A steel post slides up and down by 463 mm inside a turning sleeve, and must not turn in it. Two of your parts, on opposite sides, stop it; each takes the torque in one direction.

Measured from the common axis: the post is 63.5 across, with a keyway 8.1 wide whose floor is at 28.5. The sleeve is 80 across and has a flat seat at 39, 90 long and 17.8 wide with round ends, and a window through it of 28.6 × 8.6 with round ends. Its wall there is 4 mm and may be drilled.

Someone pushing the arm with 100 N at 1,397 mm gives 140 N m. Play at the arm's end must be taken out when the column is set up. The keyway runs dry. The keyway's ends also strike this part as the last stop of the travel. We need 600 a year.

140 N m at about 30 mm radius is 4.65 kN on one flank. The tongue is 8 wide and 28 long and reaches in to 28.7, so it clears the floor by 0.2. Its straight flank bears on about 20 × 2.8 mm, or 83 MPa. Phosphor bronze takes that and slides dry on steel.

I mill tongue and pad in one piece. The pad is 80 × 16 × 6 and lies on the sleeve's flat. Two 6.6 holes for M6 screws leave play, so each key can be pushed against its flank and then screwed fast. Friction alone would not hold 4.65 kN. Two 5 mm dowel holes, 66 apart, are therefore reamed through pad and sleeve once the key is set, and the dowels take the load at 118 MPa in shear.

CAD program (build123d, mm):

```python
"""Column key. z = 0 lies on the sleeve; the play of its screw holes lets it be set on the bench. Its two dowel holes are then reamed together with the sleeve's, and the dowels take the torque of the swing."""

from build123d import *

KEY_W = 8
KEY_LENGTH = 28
KEYWAY_FLOOR = 28.5
KEY_FLAT = 39
KEY_PAD = (80, 16)
KEY_T = 6
KEY_SCREW = 22
KEY_DOWEL = 33
KEY_DOWEL_D = 5
CLEAR = {3: 3.4, 4: 4.5, 5: 5.5, 6: 6.6, 8: 9, 12: 13}
Z = Vector(0, 0, 1)
CUT, ON_END = Mode.SUBTRACT, (Align.CENTER, Align.CENTER, Align.MIN)
SIDES = (-1, 1)


def facing(at, way, x_dir=None):
    """A place whose z axis points along way."""
    return Plane(origin=Vector(at), x_dir=x_dir, z_dir=Vector(way)).location


def bosses(d, points, way, length, mode=Mode.ADD):
    with Locations(*[facing(p, way) for p in points]):
        Cylinder(d / 2, length, align=ON_END, mode=mode)


def drill(d, points, way, depth):
    bosses(d, points, way, depth, CUT)


def slot(plane, length, width):
    with BuildSketch(plane) as sketch:
        SlotOverall(length, width)
    return sketch.sketch


KEY_SCREWS, KEY_DOWELS = [[(s * along, 0) for s in SIDES] for along in (KEY_SCREW, KEY_DOWEL)]

with BuildPart() as key:
    extrude(slot(Plane.XY, *KEY_PAD), KEY_T)
    extrude(slot(Plane.XY, KEY_LENGTH, KEY_W), KEYWAY_FLOOR + 0.2 - KEY_FLAT)
    drill(CLEAR[6], KEY_SCREWS, Z, KEY_T)
    drill(KEY_DOWEL_D, KEY_DOWELS, Z, KEY_T)

result = key.part
```
